In an outrunner motor for a spraying drone, this part joins the turning magnets, the shaft and the propeller. Heights count up from the top of the upper bearing.

- Shaft: 11.99 mm, with a head 16 mm across and 3 mm high whose underside is at 8 mm. It holds the part down and turns with it.
- The bearing's inner ring, 15.8 mm outside, must be clamped by this part; its outer ring must stay free.
- Magnet ring: 92 mm outside, 88 mm bore, top edge at 5 mm. It must run true to the shaft, 0.5 mm from the stator.
- Windings: reach a height of 0.5 mm, out to radius 40 mm.
- Propeller and rain cap: flat seat 48 mm across at 11 mm, four M4 screws on a 30 mm circle.
- 102 N of lift, 5.7 N m at peak, 3,700 rpm.
- Cooling air must escape upward past the windings.
- 480 a year, outdoors.

Concentricity decides the process. Bore and magnet spigot are turned in one chucking from 6061 bar, so the magnets run true in their 0.5 mm gap.

The spigot is 88.08 mm, a press fit in the magnet ring, and a 92 mm rim stops the ring at its height. The bore has 0.03 mm of interference on the shaft. Around it a 15.5 mm boss reaches down to the bearing and touches only the inner ring. The web starts 2 mm up, which leaves 1.5 mm over the windings.

From the rim the top rises as a cone to the 48 mm seat. A recess of 16.5 mm takes the shaft's head flush, so the propeller sits flat. Its four M4 threads run through 9 mm of metal.

Six milled windows let the air out. The spokes between them are about 5.5 mm wide, and each carries only 5.7 N m / 33 mm / 6 = 29 N.

The part in OpenSCAD (millimetres):

```openscad
// Motor bell. z counts up from the underside of the motor's base; the top of the upper bearing lies at z = 33.

$fn = 192;
eps = 0.01;

PRESS = 0.03;
HARD_PRESS = 0.08;
LEAD_IN = 0.5;
TOWER_H = 33;
BEARING = [12, 24, 6];  // 6901
YOKE_D = 92;
YOKE_BORE = 88;
BELL_Z = 35;
BELL_SPIGOT = 3;
BELL_RIM = 1.5;
BELL_BOSS_D = 15.5;
SEAT_D = 48;
MOTOR_H = 44;
WINDOW_R = 33;
WINDOW_W = 16;
WINDOW_ARC = 22;
WINDOWS = 6;
SHAFT_D = BEARING[0] - 0.01;
SHAFT_HEAD = [16, 3];
PROP_PCD = 30;
PROP_HOLE_D = 4;

function polar(radius, angle) = radius * [cos(angle), sin(angle)];

// Points along an arc, both ends included.
function arc(centre, radius, from, to, steps) =
    [for (i = [0:steps]) centre + polar(radius, from + (to - from) * i / steps)];

// A half section, of [diameter, height] corners, revolved about z.
module revolved(points) {
    rotate_extrude()
        polygon([for (p = points) [p[0] / 2, p[1]]]);
}

// A slot along an arc about the origin, with round ends.
module bell_window() {
    a = WINDOW_ARC / 2;
    r = WINDOW_W / 2;
    steps = 12;
    polygon(concat(
        [for (i = [1:steps - 1]) polar(WINDOW_R + r, -a + WINDOW_ARC * i / steps)],
        arc(polar(WINDOW_R, a), r, a, a + 180, 48),
        [for (i = [1:steps - 1]) polar(WINDOW_R - r, a - WINDOW_ARC * i / steps)],
        arc(polar(WINDOW_R, -a), r, 180 - a, 360 - a, 48)
    ));
}

head = SHAFT_HEAD[0];
head_h = SHAFT_HEAD[1];
bore = SHAFT_D - PRESS;
recess = head + 0.5;
spigot = YOKE_BORE + HARD_PRESS;
rim = BELL_Z + BELL_SPIGOT;

module bell() {
    difference() {
        revolved([
            [bore, TOWER_H],
            [BELL_BOSS_D, TOWER_H],
            [BELL_BOSS_D, BELL_Z],
            [spigot - 2 * LEAD_IN, BELL_Z],
            [spigot, BELL_Z + LEAD_IN],
            [spigot, rim],
            [YOKE_D, rim],
            [YOKE_D, rim + BELL_RIM],
            [SEAT_D, MOTOR_H],
            [recess, MOTOR_H],
            [recess, MOTOR_H - head_h],
            [bore + 2 * LEAD_IN, MOTOR_H - head_h],
            [bore, MOTOR_H - head_h - LEAD_IN]
        ]);

        for (i = [0:WINDOWS - 1])
            rotate(i * 360 / WINDOWS)
                linear_extrude(MOTOR_H + eps)
                    bell_window();

        for (angle = [45:90:315])
            translate(polar(PROP_PCD / 2, angle))
                cylinder(d = PROP_HOLE_D, h = MOTOR_H + eps);
    }
}

bell();
```
